- Purpose: hold a small upright gear motor by its top face, so that it can turn a vertical lead screw without turning itself.
- Datum: the motor's top face and the flat timber wall behind it.
- Motor: 25 mm diameter, axis 15 mm from the wall. Its face has a 7 mm boss on the axis and two M3 threads 17 mm apart, 6 deep, in a line parallel to the wall.
- A shaft coupling, 19 mm in diameter, starts 3.5 mm above the motor's face.
- A plastic cradle surrounds the motor and is screwed to the wall. Two of its 3.5 mm screws, 39 mm apart and 24 mm below the motor's face, may also hold this part; the cradle can be relieved to suit.
- Load: 0.48 N m about the motor's axis, and 0.1 kg of motor.
- Indoors. Two a year.

There is 2.5 mm between gearbox and wall, and 3.5 mm between motor face and coupling. Both gaps ask for thin sheet, so this is 1 mm DC01 steel, laser-cut, bent once and zinc plated.

- **Thickness.** An M3 button head is 1.65 mm high. On 1 mm sheet it ends 0.85 mm under the coupling. An M3 x 5 screw still has 4 mm in the motor.
- **Bend.** The inside radius is 1 mm, so the curve ends 2 mm from the wall and stays clear of the gearbox's edge.
- **Leg.** It is as wide as the motor, 25 mm. The torque twists it: 3 x 480 / (25 x 1²) = 58 MPa, which mild steel takes.
- **Bar.** A 51 x 14 mm bar spreads to the two cradle screws. At 39 mm apart they feel only 12 N each. Its 4 mm holes let the motor line up with the screw before tightening.
- **Top.** It follows the motor's round face, with a 7.2 mm hole over the boss.

The part in build123d (millimetres):

```python
"""Motor bracket: a bar under the cradle's upper screws, and a leg bent over the gearbox's face. The wall is y = 0 with the motor toward -y, z points up, and the motor's face lies at z = 66."""

from build123d import *

CLEAR = {3: 3.4, 3.5: 4, 4: 4.5, 5: 5.5, 6: 6.6, 8: 9}  # clearance holes by thread
KP_H = 15
GEARBOX_D = 25
MOTOR_Z = 66
MOTOR_BOSS_D = 7
MOTOR_HOLES = 17
HOLDER_SCREW_X = 19.5
HOLDER_SCREW_Z = (11, 42)
BRACKET_T, BRACKET_BEND, BRACKET_W, BRACKET_Z, BRACKET_R, BRACKET_HOLE = 1, 1, 51, 35, 2, 4  # carries the motor by its face from behind the cradle

outside, bar = BRACKET_T + BRACKET_BEND, 2 * (HOLDER_SCREW_Z[1] - BRACKET_Z)
with BuildPart() as bracket:
    with BuildSketch(Plane.XZ):
        with Locations((0, HOLDER_SCREW_Z[1])):
            RectangleRounded(BRACKET_W, bar, BRACKET_R)
            Rectangle(GEARBOX_D, MOTOR_Z - BRACKET_BEND - HOLDER_SCREW_Z[1], align=(Align.CENTER, Align.MIN))
            with GridLocations(2 * HOLDER_SCREW_X, 0, 2, 1):
                Circle(BRACKET_HOLE / 2, mode=Mode.SUBTRACT)
    extrude(amount=BRACKET_T)
    with BuildSketch(Plane.YZ), Locations((-outside, MOTOR_Z - BRACKET_BEND)):
        Circle(outside)
        Circle(BRACKET_BEND, mode=Mode.SUBTRACT)
        Rectangle(outside, outside, align=(Align.MIN, Align.MIN), mode=Mode.INTERSECT)
    extrude(amount=GEARBOX_D / 2, both=True)
    with BuildSketch(Plane.XY.offset(MOTOR_Z)), Locations((0, -KP_H)):
        Circle(GEARBOX_D / 2)
        Rectangle(GEARBOX_D, KP_H - outside, align=(Align.CENTER, Align.MIN))
        Circle(MOTOR_BOSS_D / 2 + 0.1, mode=Mode.SUBTRACT)
        with GridLocations(MOTOR_HOLES, 0, 2, 1):
            Circle(CLEAR[3] / 2, mode=Mode.SUBTRACT)
    extrude(amount=BRACKET_T)

result = bracket.part
```
